We need the hub between a gearmotor and a rover wheel. Measure along the axle from the tyre's middle, outward positive.

- Outer bearing, 12 x 21 x 5: from -8 to -3, a push fit in its housing. The heads of four screws, which reach in to 9.55 from the axis, hold its outer ring against a shoulder at -8, bored 19.5.
- Inner bearing, 10 x 19 x 5: from -23 to -18, pressed into the housing.
- Motor shaft: 6 mm, with a flat 2.5 from its axis, ending at -9. The housing has a 4.5 mm access hole at -13.5.
- Wheel: a 12 mm hexagon socket 5 deep, its corners rounded at 1.6 radius, its mouth at +0.5. An M4 x 8 screw holds it, with its head seated at +7.5.

The motor turns it with 0.7 N m, 1.8 at peak. The tyre loads it with 30 N at zero, and 90 on a bump. The motor shaft must carry none of that. We build 12 a year.

The bearings take the wheel: 90 N x 20.5 / 15 = 123 N on the outer one, and on each four times any sideways push at the tread, so the motor shaft sees only torque. The outer bearing is pressed on between a 14.4 mm shoulder and a circlip, and it locates the hub. The inner seat is 0.01 under size, so that bearing floats and the two can't fight.

Seats and the reamed 6 mm bore are turned in one chucking to run true. The hexagon is milled afterwards, 11.94 across flats. It is 4.8 long, 0.2 short of its socket, so the wheel clamps against the 17 mm collar and not on the hexagon's end.

An M4 set screw bears on the shaft's flat through only 3 mm of wall. Such a short thread, and the 2 mm wall at the inner seat, are why I use 7075. An M4 thread from the outer end takes the wheel's screw.

The part in CadQuery (millimetres):

```python
"""Hub."""

import math
import cadquery as cq

KINGPIN_X = 228
KNUCKLE_X = (220, 280)
NOSE_X = 294
INNER_BEARING_X = 274
MOTOR_SHAFT = 6
WHEEL_X = 297
BOSS_Z = (0.5, 9.5)
HEX_AF, HEX_L, HEX_PLAY = 12, 5, 0.06  # the usual 12 mm wheel hexagon
BEARINGS = {6800: (10, 19, 5), 6801: (12, 21, 5)}  # bore, outside, width
K5 = 0.006
G6 = 0.01  # play of a shaft that slides into a bearing
THREAD, LEAD = 4, 0.3


def turned(outline):
    """Revolves (radius, z) points about z."""
    return cq.Workplane("XZ").polyline(outline).close().revolve(360, (0, 0), (0, 1))


def solid_of(outline):
    """Closes an outer outline along the axis."""
    return [(0, outline[0][1]), *outline, (0, outline[-1][1])]


KNUCKLE_OUT = KNUCKLE_X[1] - KINGPIN_X
HUB_SCREW_X = KNUCKLE_OUT + 3.5  # the hub's set screw is reached through a hole in the nose
HUB_SEAT, HUB_END = NOSE_X - WHEEL_X, INNER_BEARING_X - WHEEL_X - 0.5  # SEAT: the outer bearing's outer face
HUB_TOP, HUB_COLLAR, HUB_SCREW_Z, HUB_FLOOR = BOSS_Z[0] + HEX_L - 0.2, 17, HUB_SCREW_X + KINGPIN_X - WHEEL_X, -6.5  # FLOOR: of the motor shaft's bore
HUB_R, HUB_END_R = (BEARINGS[6801][0] + K5) / 2, (BEARINGS[6800][0] - G6) / 2  # shoulder and circlip hold the outer bearing; the inner one floats
HUB_GROOVE = (11.5, HUB_SEAT - 6.1, 1.1)  # DIN 471, 12 x 1
HUB_OUTLINE = [(6.2, HUB_TOP), (6.6, HUB_TOP - 0.4), (6.6, BOSS_Z[0]), (HUB_COLLAR / 2, BOSS_Z[0]), (HUB_COLLAR / 2, HUB_SEAT + 0.5), (7.2, HUB_SEAT + 0.5), (7.2, HUB_SEAT),
               (HUB_R, HUB_SEAT), (HUB_R, HUB_GROOVE[1] - 0.5), (HUB_R - 0.02, HUB_GROOVE[1] - 1), (HUB_R - 0.02, HUB_END + 6), (HUB_END_R, HUB_END + 6), (HUB_END_R, HUB_END + 0.4), (HUB_END_R - 0.4, HUB_END)]


def clip_groove(d, start, wide):
    """Round a shaft along z."""
    return turned([(d / 2, start), (d, start), (d, start + wide), (d / 2, start + wide)])


# everything outside the wheel hexagon
hex_waste = (
    cq.Workplane("XY", origin=(0, 0, BOSS_Z[0]))
    .circle(HUB_COLLAR / 2)
    .polygon(6, (HEX_AF - HEX_PLAY) / math.cos(math.radians(30)))
    .extrude(HEX_L)
)

# motor shaft's bore, wheel screw's thread and set screw's thread
shaft_bore = turned(solid_of([
    (MOTOR_SHAFT / 2 + LEAD, HUB_END),
    (MOTOR_SHAFT / 2, HUB_END + LEAD),
    (MOTOR_SHAFT / 2, HUB_FLOOR),
]))
wheel_thread = cq.Workplane("XY", origin=(0, 0, HUB_FLOOR)).circle(THREAD / 2).extrude(HUB_TOP - HUB_FLOOR)
set_screw = cq.Workplane("YZ", origin=(1, 0, HUB_SCREW_Z)).circle(THREAD / 2).extrude(HUB_R - 1)

result = (
    turned(solid_of(HUB_OUTLINE))
    .cut(clip_groove(*HUB_GROOVE))
    .cut(hex_waste)
    .cut(shaft_bore)
    .cut(wheel_thread)
    .cut(set_screw)
)
```
